- This link ties two parallel cross axles together in the nose of a block-built toy car, and keeps either from turning, so that the bumper stays level.
- Axles: 4.75 mm across, arms 1.85 mm thick. The first is at 0, the second at 16 mm; one pair of arms points along the line between them.
- At 8 mm a round pin, 4.8 mm thick, may pass through. Where it ends at the link, its 5.9 mm collar reaches 0.75 mm into it.
- Two links lie side by side in one 8 mm lane, and other blocks lie 8 mm away on all sides.
- When the car, 390 g at 0.38 m/s, hits a wall, about 15 N runs along the link.
- A child pushes it on and pulls it off by hand. 300,000 a year.

Two in an 8 mm lane means 3.9 mm of thickness each. The outline is a round-ended bar, 7.4 mm wide and 23.4 mm long.

The end holes are crosses, since a round hole would let the axle turn and the bumper drop. The middle one is a 4.9 mm pin hole, counterbored on both faces for a collar.

It is injection moulded in ABS, in two halves parted in the middle. The cross holes need draft, which would loosen them toward the faces. They are therefore about 0.02 mm tighter than 4.7 mm in the middle and open at 0.6°, so they still grip a 4.75 mm axle at both faces.

Small pockets beside the holes leave a 1.8 mm web and walls of about 1.1 mm or more. Only round the counterbores do they thin to about 0.55 mm, over a depth of 0.8 mm. The crash load is light: at the middle hole about 7 mm² of plastic remains, and 15 N makes 2 MPa.

CAD program (CadQuery, mm):

```python
"""Thin beam."""

from math import radians, tan
import cadquery as cq

PITCH = 8
BEAM_W = 7.4
THIN_T = 3.9
HOLE_D = 4.9
RECESS_D = 6.2  # counterbore for a pin's collar or lip
RECESS_H = 0.8
CROSS_D = 4.7  # cross hole over its arms
CROSS_ARM = 1.8
END_PLAY = 0.1  # the room cut for the pin hole runs this far past each face
DRAFT = 1
FINE_DRAFT = 0.6  # on long flat walls and on core pins
POCKET_WALL = 1.1
POCKET_RING_D = 7.3
POCKET_RIB = 1.6
POCKET_WEB = 1.8


def cross_hole(length=THIN_T):
    """The room of a cross hole along z, widening from its middle to both ends."""
    end = length / 2
    tight = end * tan(radians(FINE_DRAFT))  # in its middle, so that a drafted hole still grips at its ends
    inner, outer = (CROSS_ARM - tight) / 2, (CROSS_ARM + tight) / 2
    arm = (
        cq.Workplane("XZ")
        .polyline([(outer, -end), (inner, 0), (outer, end), (-outer, end), (-inner, 0), (-outer, -end)])
        .close()
        .extrude(CROSS_D, both=True)
    )
    inner, outer = (CROSS_D - tight) / 2, (CROSS_D + tight) / 2
    tips = (
        cq.Workplane("XZ")
        .polyline([(0, -end), (outer, -end), (inner, 0), (outer, end), (0, end)])
        .close()
        .revolve(360, (0, 0, 0), (0, 1, 0))
        .rotate((0, 0, 0), (0, 0, 1), 45)  # keeps the seam between the arms
    )
    return arm.union(arm.rotate((0, 0, 0), (0, 0, 1), 90)).intersect(tips)


def pin_hole(length=THIN_T):
    """The room of a pin hole along z: narrowest in its middle, counterbored at both ends."""
    end, step, lean = length / 2 + END_PLAY, length / 2 - RECESS_H, tan(radians(DRAFT))
    half = [(0, end), (RECESS_D / 2, end), (RECESS_D / 2 - (end - step) * lean, step), (HOLE_D / 2 + step * lean, step)]
    return (
        cq.Workplane("XZ")
        .polyline([(r, -z) for r, z in half] + [(HOLE_D / 2, 0)] + half[::-1])
        .close()
        .revolve(360, (0, 0, 0), (0, 1, 0))
    )


first, middle, last = [(k * PITCH, 0) for k in range(3)]
span = last[0] - first[0]

body = (
    cq.Workplane("XY")
    .center(*middle)
    .slot2D(span + BEAM_W, BEAM_W)
    .extrude(THIN_T / 2, taper=DRAFT)
    .mirror("XY", union=True)
)

# cored pockets between the holes, on both sides of the web
outline = (
    cq.Sketch()
    .push([middle])
    .rect(span, BEAM_W - 2 * POCKET_WALL)
    .rect(span, POCKET_RIB, mode="s")
    .reset()
    .push([first, middle, last])
    .circle(POCKET_RING_D / 2, mode="s")
    .reset()
)
pockets = (
    cq.Workplane("XY", origin=(0, 0, POCKET_WEB / 2))
    .placeSketch(outline)
    .extrude((THIN_T - POCKET_WEB) / 2)
)

result = (
    body.cut(pockets)
    .cut(pockets.mirror("XY"))
    .cut(pin_hole().translate((*middle, 0)))
    .cut(cross_hole().translate((*first, 0)))
    .cut(cross_hole().translate((*last, 0)))
)
```
